Each track of a toy tank is a stretched ring of 1.5 mm round rubber running over four pulleys. The rubber itself must touch the floor, not the pulleys.

What the pulley meets:

- **Axle:** plain 2 mm steel rod without flats or knurls. Pupils push the pulley on by hand until it is flush with the rod's end.
- **Collar:** 5.5 mm diameter, pushed ahead by the pulley's inner face, which must finish 4 mm from the rod's end.
- **Track:** its centre runs at 11.5 mm radius, 2 mm from the rod's end.
- **Neighbours:** the next pulley's axle is 29 mm away, and a 2 mm shaft end stands 15 mm away.

The track slips at about 12.5 mN m on each driven pulley, and the pulley must not slip on its rod before that. Speed is about 190 rpm. The kit takes eight, so 400,000 a year.

A 1.5 mm ring centred at 11.5 mm needs a groove floor of 21.5 mm diameter. With a rim of 23.5 mm, the rubber stands 0.5 mm proud and carries the tank. The rim also clears the nearby shaft end by more than 2 mm. The groove floor is rounded to 0.8 mm radius, so the ring lies in it instead of on an edge.

The part is moulded in PP. Two split slides form the groove, which a straight-opening mould could not release.

A plain rod leaves only a press fit. The last 2.5 mm of the bore is 1.92 mm and grips. Ahead of it, a 2.05 mm guide keeps the rod straight, so a hand can push it home. The grip after the plastic has relaxed is to be tested.

Solid, it would be a thick lump, so the outer face is recessed to a 1.3 mm web, with a rib running from rim to rim across the hub. Two round pegs also stand on the web.

CAD program (build123d, mm):

```python
"""Pulley. The flat inner face lies on z = 0."""

import math
from build123d import *

PRESS_BORE = 1.95  # default of press_bore(); the pulley takes DRIVE_BORE instead
DRIVE_BORE = 1.92  # tighter, so that the track slips before the hub does
GUIDE_BORE, GUIDE_RAMP = 2.05, 0.2  # leads the rod straight to a short land of the press bore, so that a hand can push it home
LEAD_IN = 0.3
DRAFT = 1
ROOT_R, EDGE_R = 0.5, 0.3  # moulded inside corners and outside edges
PULLEY_D, PULLEY_W = 23.5, 4
GROOVE_D, GROOVE_MOUTH = 21.5, 2.2
GROOVE_R, GROOVE_WRAP = 0.8, 130  # the round floor that the band lies in
RECESS_D, PULLEY_WEB = 19, 1.3
PULLEY_HUB_D = 4.6
PULLEY_GRIP = 2.5  # goes on with 85 N
RIB_W, RIB_SUNK = 1.2, 0.4
PEG_D, PEG_R = 3.8, 5.2
SLOPE = math.tan(math.radians(DRAFT))


def polar(radius, degrees):
    return radius * math.cos(math.radians(degrees)), radius * math.sin(math.radians(degrees))


def press_bore(depth, grip, lead_out=0, diameter=PRESS_BORE):
    """The room of a bore that a rod enters at z = 0: lead-in, guide, and at the far end the land that grips."""
    guide, land, end = GUIDE_BORE / 2, diameter / 2, depth - lead_out
    points = [(0, 0), (guide + LEAD_IN, 0), (guide, LEAD_IN), (guide, end - grip - GUIDE_RAMP), (land, end - grip), (land, end), (land + lead_out, depth), (0, depth)]
    with BuildPart(mode=Mode.PRIVATE) as room:
        with BuildSketch(Plane.XZ):
            Polygon(*dict.fromkeys(points), align=None)
        revolve(axis=Axis.Z)
    return room.part


rim, middle, depth = PULLEY_D / 2, PULLEY_W / 2, PULLEY_W - PULLEY_WEB
lip_r, lip_z = polar(GROOVE_R, GROOVE_WRAP / 2)
with BuildPart() as pulley:
    with BuildSketch(Plane.XZ) as section:
        with BuildLine():
            groove = ThreePointArc((GROOVE_D / 2 + GROOVE_R - lip_r, middle - lip_z), (GROOVE_D / 2, middle), (GROOVE_D / 2 + GROOVE_R - lip_r, middle + lip_z))
            Polyline(groove @ 1, (rim, middle + GROOVE_MOUTH / 2), (rim, PULLEY_W), (RECESS_D / 2, PULLEY_W), (RECESS_D / 2 - depth * SLOPE, PULLEY_WEB),
                     (PULLEY_HUB_D / 2 + depth * SLOPE, PULLEY_WEB), (PULLEY_HUB_D / 2, PULLEY_W), (0, PULLEY_W), (0, 0), (rim, 0), (rim, middle - GROOVE_MOUTH / 2), groove @ 0)
        make_face()
        fillet([v for v in section.vertices() if abs(v.Y - PULLEY_WEB) < 0.001 and v.X < RECESS_D / 2], ROOT_R)
    revolve(axis=Axis.Z)
    with BuildSketch(Plane.XY.offset(PULLEY_WEB)):
        Rectangle(RECESS_D + 1, RIB_W)
    extrude(amount=depth - RIB_SUNK, taper=DRAFT)
    with BuildSketch(Plane.XY.offset(PULLEY_WEB)):
        with GridLocations(0, 2 * PEG_R, 1, 2):
            Circle(PEG_D / 2)
    extrude(amount=depth, taper=DRAFT)
    fillet([e for e in pulley.edges().group_by(Axis.Z)[-1] if abs(e.arc_center.Y) > 1], EDGE_R)
    add(press_bore(PULLEY_W, PULLEY_GRIP, diameter=DRIVE_BORE), mode=Mode.SUBTRACT)

result = pulley.part
```
